This is the visible outer half of a toy puppy's left hind leg. The whole leg must come off its hip drive by one screw from outside.

Positions in mm: x rearward, y left from the body's middle, z up.
1. Inner half: joint plane y 38. Two 2.2 × 8 screws come from the inner side at x/z 46/38 and 52/19.5, with their heads seated at y 37 and 35.7.
2. Hip drive: a shaft end at y 38.8 on the axis 70/25, with a pilot hole for a 2.2 × 8 screw. The inner half sits on the shaft's hexagon, against a shoulder at y 30.5.
3. Cap over that screw: a disc 14 across on an 8 mm barbed plug that grips from y 41.6 to 44.5. The disc's seat crosses the axis at y 46.6 and is turned 22° rearward.
4. Paw: flat top at z 13.5, and a 2.4 thick tongue, y 36.8 to 39.2, round the lower screw.

Pull on the leg: 70 N outward. Indoor play and falls. Yearly need: 100,000.

The leg's only tie to the body is the hip screw, so this half is built round it. A boss runs in from the outer skin and ends at y 38.9, just off the shaft's end, so that tightening clamps the leg and not the boss. Under the head lies a 1.6 mm web. A 70 N pull shears it over about 21 mm², or 3.3 MPa.

Above the screw the boss opens into the 8 mm hole that grips the cap's plug, then into a round seat turned 22 degrees for its disc.

The skin is a dome 13.5 mm high in ABS, 2.2 mm thick, which takes screws and knocks. Two bosses with blind pilots receive the screws from the inner side, so none shows outside. The lower boss stops at y 39.3 and leaves room for the paw's tongue, which that screw holds as well. The foot is cut flat at z 13.5 to stand on the paw. A knee panel sunk 1.1 mm, with a facet in it, is decoration, but it halves the skin there to 1.1 mm. That is the weak spot in a fall, and drop tests must include blows on it.

The model, in CadQuery:

```python
"""Left outer thigh. The program's y runs to the right, so the brief's y 38 is -38 here."""

import math
import cadquery as cq

SIDE = cq.Plane.named("XZ")                      # sketches in (x, z); heights run to the dog's left
DRAFT = 1.0
RIB_DRAFT = 0.6
WALL = 2.0
THIN = 1.6
PLAY = 0.1
LONG_SCREW = 8
PILOT_D = 1.7
CLEAR_D = 2.5
WELL_D = 5.0
BOSS_D = 4.8
ROOT_R = 0.6                                     # radius at the roots of ribs, bosses and tongues
RUN = 0.25
HIP = (70, 25)
HIP_END = 38.8
TAB_THICK = 2.4
THIGH_OUTLINE = ((83, 22), (75, 41), (56, 51), (38, 46), (31, 29), (35, 10), (56, 5), (77, 9))
THIGH_SEAM, THIGH_FOOT = 38, 13.5
THIGH = (THIGH_OUTLINE, (50, 28, 13.5), 2.2)
KNEE = ((25, 41), (38, 39), (45, 34.5), (50, 24), (57, 14.5), (58, 5), (25, 5))
KNEE_FACET, KNEE_DEEP = ((47.5, 30), (44.5, 25), (47, 19.5), (54, 17.5), (54, 30)), 1.1
CAP_D = 14
CAP_SEAT = 46.6
CAP_SLANT = 22
CAP_PLUG, PLUG_GRIP = 8, (41.6, 44.5)
THIGH_SCREWS, THIGH_TAB = ((46, 38), (52, 19.5)), 36.8


def tan(degrees):
    return math.tan(math.radians(degrees))


def spline_points(poles, steps=6):
    """Points along the closed cubic spline with these poles."""
    points = []
    for i in range(len(poles)):
        near = [cq.Vector(poles[(i + j - 1) % len(poles)]) for j in range(4)]
        for t in (k / steps for k in range(steps)):
            shares = ((1 - t) ** 3, 3 * t ** 3 - 6 * t * t + 4, 3 * (t + t * t - t ** 3) + 1, t ** 3)
            points.append(sum((p * (s / 6) for p, s in zip(near, shares)), cq.Vector()))
    return points


def surface(form, lean):
    """A function that gives the form's point in a direction from the foot of its crown."""
    poles, (cx, cy, height), full = form
    rim = sorted((math.atan2(p.y - cy, p.x - cx), math.hypot(p.x - cx, p.y - cy)) for p in spline_points(poles, 60))
    angles, radii = zip((rim[-1][0] - math.tau, rim[-1][1]), *rim, (rim[0][0] + math.tau, rim[0][1]))
    mean = sum(radii) / len(radii)

    def point(way):
        dx, dy, dz = way.toTuple()
        angle = math.atan2(dy, dx)
        i = next((i for i, a in enumerate(angles) if a > angle), len(angles) - 1)
        across = math.hypot(dx, dy) / (radii[i - 1] + (radii[i] - radii[i - 1]) * (angle - angles[i - 1]) / (angles[i] - angles[i - 1]))
        up = dz / height
        draft = full * lean * height / mean * up / math.hypot(across, up)
        reach = (across ** full * (1 + draft) + abs(up) ** full) ** (-1 / full)
        return cq.Vector(cx + dx * reach, cy + dy * reach, dz * reach)
    return point


def skin_point(point, way, out=0.0):
    """The point that lies out above the surface in that direction."""
    way = way.normalized()
    u = way.cross(cq.Vector(0.3, 0.5, 0.81) if abs(way.z) < 0.5 else cq.Vector(1, 0, 0)).normalized() * 0.01
    v = way.cross(u)
    normal = (point(way + u) - point(way - u)).cross(point(way + v) - point(way - v)).normalized()
    return point(way) + normal * out


def dome(form, out=0.0, past=0.0):
    """The solid between the thigh's seam and a form, grown by out and continued by past below its base."""
    poles, (cx, cy, height), _ = form
    size = [(max(p[i] for p in poles) - min(p[i] for p in poles)) / 2.2 for i in (0, 1)] + [height]
    point, cells = surface(form, tan(DRAFT)), 36
    grid = []
    for u in (1.22 * (2 * i / cells - 1) for i in range(cells + 1)):
        grid.append([])
        for v in (1.22 * (2 * j / cells - 1) for j in range(cells + 1)):
            tilt = math.hypot(u * math.sqrt(1 - 0.14 * v * v), v * math.sqrt(1 - 0.14 * u * u)) * math.pi / 2
            turn = math.atan2(v, u)
            way = cq.Vector(
                math.cos(turn) * math.sin(tilt) * size[0],
                math.sin(turn) * math.sin(tilt) * size[1],
                math.cos(tilt) * size[2],
            )
            grid[-1].append(skin_point(point, way, out))
    sheet = cq.Face.makeSplineApprox(grid, tol=0.02, minDeg=3)
    block = cq.Solid.makeBox(300, 300, 150 + past, cq.Vector(cx - 150, cy - 150, -past))
    solid = min(block.split(sheet).Solids(), key=lambda s: s.Volume())
    return solid.moved(cq.Location(SIDE) * cq.Location((0, 0, THIGH_SEAM)))


def polygon(points, radius=0.0):
    """A wire with these corners, rounded."""
    wire = cq.Wire.makePolygon([cq.Vector(*p) for p in points], close=True)
    return wire.fillet2D(radius, wire.Vertices()) if radius else wire


def tapered(near, start, end, angle=DRAFT, at=SIDE):
    """A wire drawn from height start, where it has its size, to end; it grows on the way by the draft angle."""
    far = near.offset2D(abs(end - start) * tan(angle), "intersection")[0]
    wires = [near.moved(cq.Location((0, 0, start))), far.moved(cq.Location((0, 0, end)))]
    return cq.Solid.makeLoft(wires, True).moved(cq.Location(at))


def pin(centre, d, start, end, angle=0.0):
    """A round pin, boss or hole of diameter d at height start; it grows toward end by the draft angle."""
    foot, way, long = cq.Vector(centre[0], -start, centre[1]), cq.Vector(0, start - end, 0), abs(end - start)
    if angle:
        return cq.Solid.makeCone(d / 2, d / 2 + long * tan(angle), long, foot, way)
    return cq.Solid.makeCylinder(d / 2, long, foot, way)


def pilot(centre, floor, mouth, d=PILOT_D):
    """A blind, drafted hole for a screw, a dowel or an axle."""
    return pin(centre, d - PLAY / 2, floor, mouth, RIB_DRAFT)


def rectangle(xs, ys):
    return polygon(((xs[0], ys[0]), (xs[1], ys[0]), (xs[1], ys[1]), (xs[0], ys[1])))


CAP = cq.Plane(
    (HIP[0], -CAP_SEAT, HIP[1]),
    (0, 0, 1),
    (math.sin(math.radians(CAP_SLANT)), -math.cos(math.radians(CAP_SLANT)), 0),
)


def paw_tab(centre, left, foot, out):
    """The tongue by which a paw is screwed into its leg."""
    x, z = centre
    face = (
        cq.Workplane("XZ")
        .workplane(offset=10)
        .polyline([(x - 4.5, foot), (x + 4.5, foot), (x + 3.6, z + 3.4), (x - 3.6, z + 3.4)])
        .close()
        .offset2D(out, "intersection")
        .extrude(40)
    )
    section = (
        cq.Workplane("YZ")
        .workplane(offset=-50)
        .polyline([(-left + 0.15, foot), (-left - TAB_THICK - 0.15, foot), (-left - TAB_THICK, z + 4), (-left, z + 4)])
        .close()
        .offset2D(out, "intersection")
        .extrude(150)
    )
    return face.intersect(section)


def thigh_body(out=0.0):
    """The outer side of the left thigh, flat where it stands on the paw."""
    foot = tapered(rectangle((0, 100), (-20, THIGH_FOOT - out)), THIGH_SEAM - 1, THIGH_SEAM + 15, RIB_DRAFT)
    return cq.Workplane(obj=dome(THIGH, out, 0.5 * bool(out))).cut(foot)


def thigh_notch():
    """The room for the paw's tongue, with a chamfer that clears the radius at its root."""
    tab = paw_tab(THIGH_SCREWS[1], THIGH_TAB, THIGH_FOOT - 1, PLAY)
    mouth = cq.Workplane(obj=tab.val()).section(THIGH_FOOT + ROOT_R).faces().val().outerWire()
    return tab.union(tapered(mouth, 0, -2 * ROOT_R, 45, cq.Plane.named("XY")))


def cap_round(d, height, end=60, angle=0.0):
    """A round prism about the hip that starts at a height over the cap's slanted seat."""
    return (
        cq.Workplane(CAP)
        .workplane(offset=height)
        .rect(40, 40)
        .extrude(30 - height)
        .intersect(pin(HIP, d, THIGH_SEAM, end, angle))
    )


def make_left_outer_thigh():
    floor = HIP_END + PLAY
    knee = tapered(polygon(KNEE, 2.5), THIGH_SEAM - 1, 55, 2 * DRAFT)
    facet = cq.Workplane(obj=tapered(polygon(KNEE_FACET, 1), THIGH_SEAM - 1, 55, -2 * DRAFT)).intersect(dome(THIGH, -KNEE_DEEP / 2))
    half = thigh_body().cut(cq.Workplane(obj=knee).cut(dome(THIGH, -KNEE_DEEP, 2)).cut(facet))

    # the room inside
    room = (
        thigh_body(-WALL - 0.2)
        .cut(cap_round(CAP_D + 2.6, -THIN, 60, RIB_DRAFT))
        .cut(pin(HIP, CAP_PLUG + 2 * THIN, floor, 55, RIB_DRAFT))
    )
    for at, start in zip(THIGH_SCREWS, (THIGH_SEAM, THIGH_TAB + TAB_THICK + PLAY)):
        room = room.cut(pin(at, BOSS_D - 0.4, start, 55, RIB_DRAFT))

    half = (
        half.cut(room)
        .cut(cap_round(CAP_D + PLAY / 2, 0, 60, RIB_DRAFT))
        .cut(pin(HIP, CAP_PLUG + 2 * RUN, PLUG_GRIP[1], 55, DRAFT))
        .cut(pin(HIP, CAP_PLUG, PLUG_GRIP[0], 55))
        .cut(pin(HIP, WELL_D, floor + THIN, 55, DRAFT))
        .cut(pin(HIP, CLEAR_D, THIGH_SEAM, 55))
    )
    for at in THIGH_SCREWS:
        half = half.cut(pilot(at, THIGH_SEAM + LONG_SCREW - 0.6, 30))
    return half.cut(thigh_notch())


result = make_left_outer_thigh()
```
